A toy car turns into a dinosaur, and this piece of its rear deck swings over to become the tail. Its top shows on the car, its underside on the dinosaur.

Measured from the hinge axis and the car's middle plane:

- Swing: 120°, up and to the rear.
- Hinge: two fixed ears with outer faces at ±19.8 mm carry 2 mm steel pins that point outward.
- Drive: a slide moves 11.5 mm forward. Its two upright notches, 3.3 mm wide, lie 22.6 to 26.7 mm from the middle, and start 5.7 mm behind the axis.
- Closed, it lies on the bodywork, which is about 4 mm above the axis at the hinge and 22 mm above it 57 mm ahead.
- The deck's opening is 13.4 mm in half width 28 mm ahead of the axis, and 23 mm 4 mm ahead.
- A child's hand can put 16 N on the slide.
- No sharp points (EN 71-1); 1.5 m drops.
- 100,000 a year.

The drive sets the hinge end. A peg that turns 120° while the slide moves 11.5 mm needs a radius of 11.5 / 2 / sin 60° = 6.6 mm. Placed 30° below the level to the rear, it ends at the height where it began, so a plain upright notch can drive it both ways.

The pegs are 3.2 mm thick and stand 3.4 mm out from lugs 2 mm thick. If one peg takes all 16 N at 2 mm from its lug, it sees 32 / 3.2 = 10 MPa, a quarter of what ABS bears. The lugs run outside the ears, on 2.2 mm bores.

I mould the tail in ABS as a 1.3 mm plate that follows the bodywork 0.4 mm above it. Two raised rails stiffen its edges. Five low plates stand along the top, and three spikes, up to about 6 mm long, hang underneath and look up when the tail is out. Side cores form the pegs and bores.

The part in CadQuery (millimetres):

```python
"""Tail, as it lies on the closed car. x runs to the rear and z up from the floor under the car's front lip; the left side is -y. The hinge axis lies at x = 182, z = 37.8."""

import math
from functools import cache
import cadquery as cq

DRAFT = 0.7  # degrees, on ribs, bosses and inner walls
BODY_NET = (
    ((46, -6.5, 41), (48, -19, 41), (52, -30, 41), (57, -38, 40.5), (59, -41.5, 39.5), (60, -43.5, 38), (61, -45.5, 35.5), (62, -47.5, 31), (62, -48, 20), (62, -48.5, 0)),
    ((54.5, -6.5, 45), (55, -19, 45.5), (59, -30, 45), (64, -38, 45), (67, -40.5, 44), (68, -42.5, 42), (69, -45, 39), (69, -47.5, 33), (69, -48, 21), (69, -48.5, 0)),
    ((69.5, -6.5, 53.5), (70.5, -18.5, 53), (72.5, -29, 52), (74.5, -36, 52), (77, -38.5, 49.5), (78, -40, 45.5), (79, -44.5, 42), (79, -47, 35), (79, -47.5, 22), (79, -48, 0)),
    ((87, -6.5, 62.5), (87.5, -17.5, 62), (88.5, -27, 60.5), (89.5, -33, 60.5), (90.5, -35.5, 55), (91, -39, 45.5), (91, -44.5, 42.5), (91, -47, 34.5), (91, -47.5, 22), (91, -48, 0)),
    ((103, -6, 64.5), (103, -17, 63.5), (103, -25.5, 62), (104, -31.5, 60.5), (105, -35.5, 54.5), (105, -39, 46), (106, -44.5, 43), (106, -47, 34.5), (106, -47.5, 22), (106, -48, 0)),
    ((122, -5.5, 60.5), (122, -15.5, 60.5), (122, -24, 59.5), (122, -30.5, 58), (122, -35, 53.5), (122, -39, 47.5), (122, -45, 44), (122, -47.5, 35), (122, -48, 22), (122, -48.5, 0)),
    ((140, -5.5, 55), (140, -14.5, 56), (140, -22.5, 57.5), (140, -29, 55.5), (140, -34.5, 51), (140, -38.5, 47.5), (140, -45, 42.5), (140, -48, 33.5), (140, -48.5, 22), (140, -49.5, 0)),
    ((157, -5.5, 50), (157, -14.5, 51), (157, -22.5, 53.5), (157, -29, 51.5), (157, -34, 49), (157, -39, 46), (157, -45, 41.5), (157, -49, 34), (157, -49.5, 22), (157, -50, 0)),
    ((174, -5.5, 44.5), (174, -15, 45), (174, -23, 46), (174, -29, 46), (174, -34.5, 45.5), (174, -39.5, 43.5), (174, -45.5, 39.5), (174, -48.5, 32), (174, -49, 21), (174, -50, 0)),
    ((191, -6, 39), (191, -15, 39), (191, -23, 39.5), (190.5, -29.5, 40), (190, -34.5, 39.5), (189, -40, 38), (190, -45.5, 35.5), (188.5, -48.5, 30), (186, -49, 19), (184.5, -50, 0)),
    ((200, -5, 32), (200, -14, 32), (199.5, -22, 32), (199, -28.5, 31.5), (198.5, -33.5, 31), (198.5, -39.5, 29.5), (196.5, -44.5, 27.5), (195, -47, 23), (192, -48, 14), (189.5, -49, -3)),
    ((200.5, -5, 18), (200.5, -13, 18), (200, -20, 18), (199.5, -26.5, 17.5), (199.5, -31.5, 17), (199.5, -37.5, 16), (197.5, -42, 14), (196, -45, 11), (193.5, -47.5, 5), (191, -48.5, -6)),
    ((201.5, -4, -9), (201.5, -12, -9), (201, -19, -9), (200.5, -25.5, -9), (200.5, -30.5, -9), (200.5, -36, -9), (199, -40.5, -9), (197, -44, -9), (195, -47, -9), (193, -48, -9)),
)
TAIL_SKIN = (BODY_NET, True, 0.38, 0.86, 0.32, 0.68)
TAIL_EDGE = [(124.5, -8.6), (140, -10), (155, -13), (168, -17.8), (178, -22.5), (191, -22.5)]
TAIL_PLATES = [(130, 7, 1), (140, 9, 1), (152, 10, 1.1), (164, 10, 1.3), (176, 10, 1.5)]  # along the spine: front end, length, height
TAIL_SPIKES = [(158, 6, 5), (165, 7, 6.5), (173, 8, 7.5)]  # under it: front end, length, depth
TAIL_SPUR = (174.5, -19.8, 49.6)  # tip of the spur on the left rail
RUN = 2.2


def polar(centre, radius, degrees):
    return centre[0] + radius * math.cos(math.radians(degrees)), centre[1] + radius * math.sin(math.radians(degrees))


NECK_AT = (144, 39)
NECK_SWING = 70
LEVER = 10
LEVER_AT, LEVER_OPEN = (polar(NECK_AT, LEVER, -90 + way * NECK_SWING / 2) for way in (1, -1))
STROKE = LEVER_AT[0] - LEVER_OPEN[0]
TAIL_AT, TAIL_SWING = (182, 37.8), 120
TAIL_PEG = polar(TAIL_AT, STROKE / 2 / math.sin(math.radians(TAIL_SWING / 2)), -90 + TAIL_SWING / 2)
SLIDE_PEG = 3.2
EAR_Y = (15.6, 19.8)
LUG_Y = (20, 22)


def shifted(points, by):
    """An open line moved sideways, to its left by so much."""
    out = []
    for k, (x, y) in enumerate(points):
        (ax, ay), (bx, by_) = points[max(k - 1, 0)], points[min(k + 1, len(points) - 1)]
        length = math.hypot(bx - ax, by_ - ay)
        out.append((x - by * (by_ - ay) / length, y + by * (bx - ax) / length))
    return out


def grown(wire, by):
    edges = []
    for edge in wire.offset2D(by)[0].Edges():
        if edge.geomType() == "OFFSET":
            inner = [edge.positionAt(k / 12) for k in range(1, 12)]
            edge = cq.Edge.makeSpline([edge.startPoint(), *inner, edge.endPoint()])
        edges.append(edge)
    return cq.Wire.assembleEdges(edges)


def post(centre, d, high, draft=DRAFT, direction=(0, 0, 1)):
    """A round boss, d across at its root."""
    return cq.Solid.makeCone(d / 2, d / 2 - high * math.tan(math.radians(draft)), high, cq.Vector(*centre), cq.Vector(*direction))


def across(points, near=60):
    """An outline from the side, as far to the left of the middle as to the right."""
    return cq.Workplane("XZ").polyline(points).close().extrude(near, both=True)


def weights(count, t):
    """How much each of count control points counts at t, on an even cubic B-spline."""
    knots = [0] * 3 + [k / (count - 3) for k in range(count - 2)] + [1] * 3
    t = min(max(t, 0), 1 - 1e-12)
    w = [float(a <= t < b) for a, b in zip(knots, knots[1:])]
    for n in (1, 2, 3):
        w = [(w[k] and w[k] * (t - knots[k]) / (knots[k + n] - knots[k])) + (w[k + 1] and w[k + 1] * (knots[k + n + 1] - t) / (knots[k + n + 1] - knots[k + 1])) for k in range(len(w) - 1)]
    return [(k, share) for k, share in enumerate(w) if share]


def on_net(net, mirrored, u, v):
    rows = [(a, [(x, -y, z) for x, y, z in net[i][::-1]] + list(net[i]) if mirrored else net[i]) for i, a in weights(len(net), u)]
    columns = weights(len(rows[0][1]), v)
    return cq.Vector(*(sum(a * b * row[j][k] for a, row in rows for j, b in columns) for k in range(3)))


@cache
def skin_grid(skin):
    """Points of a skin, each with its outward normal."""
    net, mirrored, u0, u1, v0, v1 = skin
    rows, columns = 8 + round(3 * len(net) * (u1 - u0)), 8 + round(3 * len(net[0]) * (1 + mirrored) * (v1 - v0))
    at, e = lambda u, v: on_net(net, mirrored, u, v), 1e-4
    spots = [[(u0 + (u1 - u0) * i / rows, v0 + (v1 - v0) * j / columns) for j in range(columns + 1)] for i in range(rows + 1)]
    return [[(at(u, v), (at(u, v + e) - at(u, v - e)).cross(at(u + e, v) - at(u - e, v)).normalized()) for u, v in row] for row in spots]


@cache
def surface(skin, depth):
    """The skin sunk by depth: a size, or a function of the place."""
    points = [[p - n * (depth(p) if callable(depth) else depth) for p, n in row] for row in skin_grid(skin)]
    return cq.Face.makeSplineApprox(points, tol=0.02, minDeg=3, maxDeg=3)


def between(a, b):
    """The solid between two like surfaces."""
    sides = [cq.Face.makeRuledSurface(p, q) for p, q in zip(a.Edges(), b.Edges())]
    return cq.Solid.makeSolid(cq.Shell.makeShell([a, b, *sides]))


def layer(skin, outer, inner):
    """What lies between two depths under a skin; a depth below 0 stands proud."""
    return between(surface(skin, outer), surface(skin, inner))


def tail_plan():
    other = [(x, -y) for x, y in reversed(TAIL_EDGE)]
    return (
        cq.Workplane("XY")
        .spline(TAIL_EDGE[:-1])
        .lineTo(*TAIL_EDGE[-1])
        .lineTo(*other[0])
        .lineTo(*other[1])
        .spline(other[2:], includeCurrent=True)
        .close()
        .val()
    )


def rail_rise(p):
    return -2.1 - 0.7 * math.exp(-((p.x - 128) / 14) ** 2)


plate = layer(TAIL_SKIN, -1.7, -0.4)


def top(x):
    """Height of the plate's upper face on the spine."""
    line = cq.Edge.makeLine(cq.Vector(x, 0, 0), cq.Vector(x, 0, 90))
    return max(v.Z for v in line.intersect(plate).Vertices())


(x0, z0), (x1, z1) = TAIL_AT, TAIL_PEG
lug = [(x0 - 3.2, 44.6), (x0 - 2.6, z0 - 1.6), (x1 - 0.8, z1 - 2.3), (x1 + 2.1, z1 - 1.2), (x1 + 2.3, 40.4), (x0, 43.6)]

tail = cq.Workplane(obj=plate).intersect(
    cq.Workplane(obj=cq.Solid.extrudeLinear(grown(tail_plan(), -0.3), [], cq.Vector(0, 0, 90)))
)

for side in (1, -1):  # edge rails
    edge = [(x, side * y) for x, y in TAIL_EDGE[:-1]]
    inner = shifted(edge, side * 1.8)[::-1]
    rail = (
        cq.Workplane("XY")
        .spline([(edge[0][0] - 0.8, edge[0][1]), *edge[1:]])
        .lineTo(*inner[0])
        .spline(inner[1:], includeCurrent=True)
        .close()
        .extrude(90)
    )
    tail = tail.union(cq.Workplane(obj=layer(TAIL_SKIN, rail_rise, -0.8)).intersect(rail))

tail = tail.union(cq.Workplane(obj=post((*TAIL_SPUR[:2], TAIL_SPUR[2] - 3.4), 2, 3.4, 7)))

for x, length, high in TAIL_PLATES:
    tail = tail.union(across([(x, top(x) - 0.6), (x + length, top(x + length) - 0.6), (x + length - 1, top(x + length - 1) + high), (x + length - 2.2, top(x + length - 2.2) + high)], 0.7))

for x, length, deep in TAIL_SPIKES:  # these look up when the tail is out
    spike = [(x, top(x) - 0.8), (x + 1, top(x + 1) - deep), (x + 2.6, top(x + 2.6) - deep), (x + length, top(x + length) - 0.8)]
    drafted = cq.Workplane("XY", origin=(x + length / 2, 0, top(x))).rect(length + 4, 1.4).extrude(-12, taper=DRAFT)
    tail = tail.union(across(spike).intersect(drafted))

# Hinge lugs with the pegs that the slide drives
for side in (1, -1):
    near, far = EAR_Y[0] - 0.3, LUG_Y[0] - 0.05
    notch = cq.Workplane("XY", origin=((x0 + 1.5 + 195) / 2, side * (near + far) / 2, 0)).rect(195 - x0 - 1.5, far - near).extrude(90)
    drafted = cq.Workplane("XY", origin=(185, side * sum(LUG_Y) / 2, 45)).rect(30, LUG_Y[1] - LUG_Y[0]).extrude(-14, taper=0.55)
    peg = post((x1, side * (LUG_Y[1] - 0.4), z1), SLIDE_PEG, 3.8, DRAFT, (0, side, 0))
    bore = cq.Solid.makeCylinder(RUN / 2, 30 - EAR_Y[0], cq.Vector(x0, side * EAR_Y[0], z0), cq.Vector(0, side, 0))
    tail = (
        tail.cut(notch)
        .union(across(lug).intersect(drafted))
        .union(cq.Workplane(obj=peg))
        .cut(cq.Workplane(obj=bore))
    )

result = tail
```
